- Encloses a reduction belt and its two pulleys, so that no finger gets in. 400 a year, indoors.
- Datum: upper pulley's axis, in the back face of the plate that carries everything; mm.
- The plate is 62.4 wide, 11 thick, and reaches from 32.5 above the axis to 117.5 below. M3 threads in its long edges, 6.5 from the back face: at 0 and 81 below on one edge, 64.5 and 84.5 below on the other.
- Upper pulley with belt: 59.1 in diameter. Its end screw stands 37.5 from the back face.
- Lower pulley: 26 in diameter, axis up to 77.3 below the upper one, standing 31 from the back face.
- Loads pass 34 above the axis. A machine part stands 34.5 to one side of it.
- Load: knocks by hand only.

The cover carries nothing, so I make it from one piece of 1 mm DC01, laser-cut and folded into an open box of 65 × 150 × 40 mm. Folding needs no tool of its own at 400 a year.

The long sides run the full 40 mm and lap over the plate's edges. There four M3 screws enter from the side, through 3.4 mm holes. The short ends are only 28.7 mm deep and stop 0.3 mm before the plate's front face.

Inside, the box is 63 mm wide, which leaves almost 2 mm each side of the belt. Its floor clears the end screw by 1.5 mm. The top lies 32.5 mm above the axis, under the passing load. Bends have a 1 mm inside radius. Powder coating protects the cut edges.

CAD program (build123d, mm):

```python
"""Transmission cover. A folded box, open toward -z; y points down the case. Its sides lap over the plate's edges.

The origin lies in the middle of the outer face, 42.5 below the upper pulley's axis and 40 in front of the plate's back face.
CASE_TOP, AXIS_Z and the screws' heights count from a level 39.5 below that axis.
"""

from build123d import *

SIDES = (-1, 1)
FROM_TOP = (Align.CENTER, Align.CENTER, Align.MAX)
CLEAR = {3: 3.4, 4: 4.5, 5: 5.5}
AXIS_Z = 39.5
CASE_W, CASE_H, CASE_D, CASE_TOP = 65, 150, 40, 72  # its top stays under the passing loads
MOTOR_PLATE_T, SHEET_T, BEND_R, SHEET_PLAY = 11, 1, 1, 0.3
MOTOR_PLATE_W = CASE_W - 2 * (SHEET_T + SHEET_PLAY)
CASE_SCREW_Y = 6.5
FRONT_SCREWS_Z = (39.5, -41.5)
REAR_SCREWS_Z = (-25, -45)  # on the side toward the machine, low enough for a driver to reach them under it
SCRIBE_W, SCRIBE_DEEP = 0.6, 0.3  # line along each side, level with the plate's face
CASE_SCREWS = [(s, z - AXIS_Z) for s, row in zip(SIDES, (FRONT_SCREWS_Z, REAR_SCREWS_Z)) for z in row]


def facing(at, out):
    """The place at a point on a face, with z pointing out of it."""
    return Plane(at, z_dir=out).location


def drilled(points, out, d, depth):
    with Locations(*[facing(p, out) for p in points]):
        Cylinder(d / 2, depth, align=FROM_TOP, mode=Mode.SUBTRACT)


CASE_MID = CASE_TOP - CASE_H / 2 - AXIS_Z  # the case's middle, from the upper pulley's axis
END_FLANGE_D = CASE_D - MOTOR_PLATE_T - SHEET_PLAY
END_FLANGE_W = MOTOR_PLATE_W - SHEET_PLAY


def channel_section(width, depth):
    """A sheet folded down on both sides; its outer face lies at 0."""
    with BuildSketch() as section:
        RectangleRounded(width, 2 * CASE_D + 10, BEND_R + SHEET_T, align=(Align.CENTER, Align.MAX))
        with Locations((0, -SHEET_T)):
            RectangleRounded(width - 2 * SHEET_T, 2 * CASE_D, BEND_R, align=(Align.CENTER, Align.MAX), mode=Mode.SUBTRACT)
        Rectangle(width, depth, align=(Align.CENTER, Align.MAX), mode=Mode.INTERSECT)
    return section.sketch


fold = BEND_R + SHEET_T
with BuildPart() as cover:
    extrude(Plane.XZ * channel_section(CASE_W, CASE_D), amount=CASE_H / 2 - fold, both=True)
    extrude(Plane.YZ * channel_section(CASE_H, END_FLANGE_D), amount=CASE_W / 2 - fold, both=True)
    with Locations(*[(s * (CASE_W - SHEET_T) / 2, 0, -fold) for s in SIDES]):
        Box(SHEET_T, CASE_H, CASE_D - fold, align=FROM_TOP)
    with Locations(*[(0, s * (CASE_H - SHEET_T) / 2, -fold) for s in SIDES]):
        Box(END_FLANGE_W, SHEET_T, END_FLANGE_D - fold, align=FROM_TOP)
    for s, z in CASE_SCREWS:
        drilled([(s * CASE_W / 2, CASE_MID - z, CASE_SCREW_Y - CASE_D)], (s, 0, 0), CLEAR[3], SHEET_T)
    with Locations(*[(s * (CASE_W - SCRIBE_DEEP) / 2, 0, MOTOR_PLATE_T - CASE_D) for s in SIDES]):
        Box(SCRIBE_DEEP, CASE_H - 2 * SHEET_T, SCRIBE_W, mode=Mode.SUBTRACT)

result = cover.part
```
